- The upright on the lock side of a guard door.
- Datum: its foot (mm). The door is 2,068 high.
- Three cross rails meet it at 20, 907 and 2,048. Each ends in an M8 button screw that needs a 5 mm hexagon key from the far side.
- Panels 5 thick, in rubber channel for an 8 slot, fill the door between the rails.
- On the outer face: a lock actuator with two M5 screws, at 896 and 940, and a handle with two M8 screws, at 1,069 and 1,219.
- On the inner face, a rubber buffer hits with 1.6 kN at 907.
- Chips and coolant mist inside. 120 a year.

Panels and rails both need a slot along the whole height. An extruded profile has it already, so the stile is 6063-T6, 40 × 40 mm with 8 mm slots, sawn to 2,068 mm.

The rails' screw heads slide into the slot. Three 7.5 mm holes go right across the profile, so a key reaches each screw from the door's free edge.

The profile's one closed face looks outward. It gives the actuator and the handle a flat seat. The M5 threads pass through this 4.3 mm wall and on into the core. The handle's M8 threads are 28 mm deep and also bite in the core, since people pull on them daily.

The buffer strikes level with the middle rail, which backs the stile there. All holes are drilled in a jig, and the bar is anodised.

CAD program (FreeCAD, mm):

```python
"""Lock stile."""

import math
import FreeCAD as App
import Part
from FreeCAD import Vector

PROFILE = 40
SLOT = 8
LIP = 4.3
CORE = 6.8
KEY_HOLE = 7.5
LOW_RAIL = 70
MID_RAIL = 957
DOOR_TOP_RAIL = 2098
GASKET_BITE = 12.25
HANDLE_Z = 1194
HANDLE_CENTRES = 150
ACTUATOR_Z = 968
AHEAD = Vector(1, 0, 0)
RIGHT = Vector(0, -1, 0)


def polar(radius, angle, about=(0, 0)):
    return (about[0] + radius * math.cos(math.radians(angle)), about[1] + radius * math.sin(math.radians(angle)))


HALF = PROFILE / 2


def holes(bar, points, out, d, depth):
    """Holes from points on a face that looks along out."""
    return bar.cut([Part.makeCylinder(d / 2, depth, Vector(*point) - out * depth, out) for point in points])


def profile_section():
    """Slots and hollows of the 40 x 40 profile: three slots, and a closed face toward -y."""
    neck, floor, lip = SLOT / 2, HALF - GASKET_BITE, HALF - LIP
    room = [(lip, -9), (12.5, -9), (floor, -neck), (floor, neck), (12.5, 9), (lip, 9)]
    void = [(11.5, 11.5), (17.5, 11.5), (17.5, 16.5), (16.5, 17.5), (11.5, 17.5)]

    def turn(points, angle):
        return [polar(y, angle + 90, polar(x, angle)) for x, y in points]

    slot = [(HALF, -neck), (lip, -neck), *room, (lip, neck), (HALF, neck)]
    return [turn(slot, angle) for angle in (0, 90, 180)], [turn(room, 270)] + [turn(void, angle) for angle in (0, 90, 180, 270)]


def prism(points, length):
    corners = [Vector(x, y, 0) for x, y in points]
    return Part.Face(Part.makePolygon(corners + corners[:1])).extrude(Vector(0, 0, length))


def profile(length, across, face_threads, handle):
    """A length of profile along z. across: levels of the holes by which a key reaches the rails' screws."""
    slots, hollows = profile_section()
    bar = Part.makeBox(PROFILE, PROFILE, length, Vector(-HALF, -HALF, 0))
    bar = bar.makeFillet(3, [e for e in bar.Edges if e.BoundBox.ZLength > length / 2])
    core = Part.makeCylinder(CORE / 2, length)
    bar = bar.cut([core] + [prism(points, length) for points in slots + hollows]).removeSplitter()
    bar = holes(bar, [(HALF, 0, z) for z in across], AHEAD, KEY_HOLE, PROFILE)
    bar = holes(bar, [(0, -HALF, z) for z in handle], RIGHT, 8, HALF + 8)
    bar = holes(bar, [(0, -HALF, z) for z in face_threads], RIGHT, 5, HALF)
    return bar.removeSplitter()


face_threads = [ACTUATOR_Z - 22, ACTUATOR_Z + 22]
handle = [HANDLE_Z - HANDLE_CENTRES / 2, HANDLE_Z + HANDLE_CENTRES / 2]

foot = LOW_RAIL - HALF

result = profile(DOOR_TOP_RAIL + HALF - foot, across=[z - foot for z in (LOW_RAIL, MID_RAIL, DOOR_TOP_RAIL)],
                 face_threads=[z - foot for z in face_threads], handle=[z - foot for z in handle])
Part.show(result)
```
